In a pool robot, each track wheel also turns a brush. This gear takes the motion from the wheel inside a flooded arm. Heights run outward from the gear's inner face.

- Three dogs on the wheel reach from −0.3 to 7 mm. They span radii of 14.5 to 16.8 mm and 56° each, evenly spaced. The ring that carries them ends at −0.3 mm and is unbroken between them.
- The gear is centred on a fixed hub, 17.8 to 18 mm thick, whose shoulder stands at 10 mm.
- It meshes with a gear of 27 teeth, module 2, pressure angle 20°, 8 mm wide, 75 mm away.
- Room: radius 58 mm; the arm's cover lies 2 mm below the inner face.
- Torque: 1.9 N m running, 12 N m if the brush jams. Speed 26 rpm, both directions.
- Gritty pool water, no grease.
- 8,000 a year.

The mating gear and the 75 mm distance fix 48 teeth. Acetal runs in water without grease, and moulding makes teeth, bore and slots together.

A jam puts 12 N m / 48 mm = 250 N on the teeth. With a form factor of 0.4, an 8 mm face sees 250 / (8 × 2 × 0.4) = 39 MPa, below acetal's 65 MPa. In normal running it is about 6 MPa.

The dogs pass through three slots in the 3 mm web, with 0.15 mm of play at each radius. They should turn the gear but not centre it; that is the bore's task. So the bore starts at 18.0 mm where the hub is 17.8 mm thick, and both widen alike. That leaves 0.1 mm at the radius. A bore that starts at 18.2 mm would leave 0.2 mm, and the dogs would touch first. Six ribs stiffen the web. Three of them start outside the dogs, to leave them room.

The hub ends at 9.7 mm, 0.3 mm short of the shoulder, and the dogs' ring lies 0.3 mm below the inner face, so the gear cannot wander out of mesh.

The part in CadQuery (millimetres):

```python
"""Sun gear."""

import math
import cadquery as cq

DRAFT = 0.75
MODULE = 2
SUN_TEETH = 48
GEAR_FACE = 8
JOURNAL = 18


def polar(r, angle):
    return r * math.cos(math.radians(angle)), r * math.sin(math.radians(angle))


def slope(angle):
    return math.tan(math.radians(angle))


def peg(d, length, z, draft=DRAFT):
    """A round pin of diameter d at its root, which narrows by the draft."""
    return cq.Workplane(obj=cq.Solid.makeCone(d / 2, d / 2 - length * slope(draft), length, cq.Vector(0, 0, z)))


def turned(*profile):
    """The body that a profile of (radius, z) sweeps about Z."""
    return cq.Workplane("XZ").polyline(profile).close().revolve(360, (0, 0, 0), (0, 1, 0))


def spoke(r0, r1, thick, z0, z1, angle=0):
    """A radial rib that is thickest at z0."""
    return (
        cq.Workplane("XY", origin=(0, 0, z0))
        .center((r0 + r1) / 2, 0)
        .rect(r1 - r0, thick)
        .extrude(z1 - z0, taper=0.55)
        .rotate((0, 0, 0), (0, 0, 1), angle)
    )


def sector(r0, r1, first, last, z0, z1):
    """A piece of a ring between two angles."""
    middle = (first + last) / 2
    return (
        cq.Workplane("XY", origin=(0, 0, z0))
        .moveTo(*polar(r0, first))
        .threePointArc(polar(r0, middle), polar(r0, last))
        .lineTo(*polar(r1, last))
        .threePointArc(polar(r1, middle), polar(r1, first))
        .close()
        .extrude(z1 - z0)
    )


def around(count, first=0):
    return [first + 360 * k / count for k in range(count)]


def gear_outline(teeth):
    """Involute teeth of 20 degrees with backlash; a tooth lies on X."""
    pitch = MODULE * teeth / 2
    base, root, tip = pitch * math.cos(math.radians(20)), pitch - 1.25 * MODULE, pitch + MODULE
    middle = (root + tip) / 2

    def unwound(r):
        a = math.acos(base / r)
        return math.degrees(math.tan(a) - a)

    def half(r):
        return math.degrees((math.pi * MODULE / 4 - 0.09 * MODULE) / pitch) + unwound(pitch) - unwound(r)

    outline = cq.Workplane("XY").moveTo(*polar(root, -half(root)))
    for angle in around(teeth):
        if angle:
            outline = outline.lineTo(*polar(root, angle - half(root)))
        outline = (
            outline
            .threePointArc(polar(middle, angle - half(middle)), polar(tip, angle - half(tip)))
            .lineTo(*polar(tip, angle + half(tip)))
            .threePointArc(polar(middle, angle + half(middle)), polar(root, angle + half(root)))
        )
    return outline.close()


def gear_blank(teeth, hub):
    """A toothed rim on a web, cored from the outer side."""
    rim = MODULE * (teeth / 2 - 1.25) - 2.8
    core = turned((hub + 0.1, 3), (rim - 0.1, 3), (rim, GEAR_FACE), (hub, GEAR_FACE))
    return gear_outline(teeth).extrude(GEAR_FACE).cut(core)


gear = gear_blank(SUN_TEETH, 12).union(peg(24, 1.7, GEAR_FACE))
for angle in around(3, 60):
    gear = gear.union(spoke(11.5, 43.5, 2, 2.5, GEAR_FACE - 0.5, angle))
for angle in around(3):
    gear = gear.union(spoke(21, 43.5, 2, 2.5, GEAR_FACE - 0.5, angle))

# The bore has less play on the hub than the slots have on the dogs, so that it centres the gear
gear = gear.cut(peg(JOURNAL, 12, -1, draft=-0.55))
for angle in around(3):
    gear = gear.cut(sector(14.35, 16.95, angle - 28.6, angle + 28.6, -1, 4))

result = gear
```
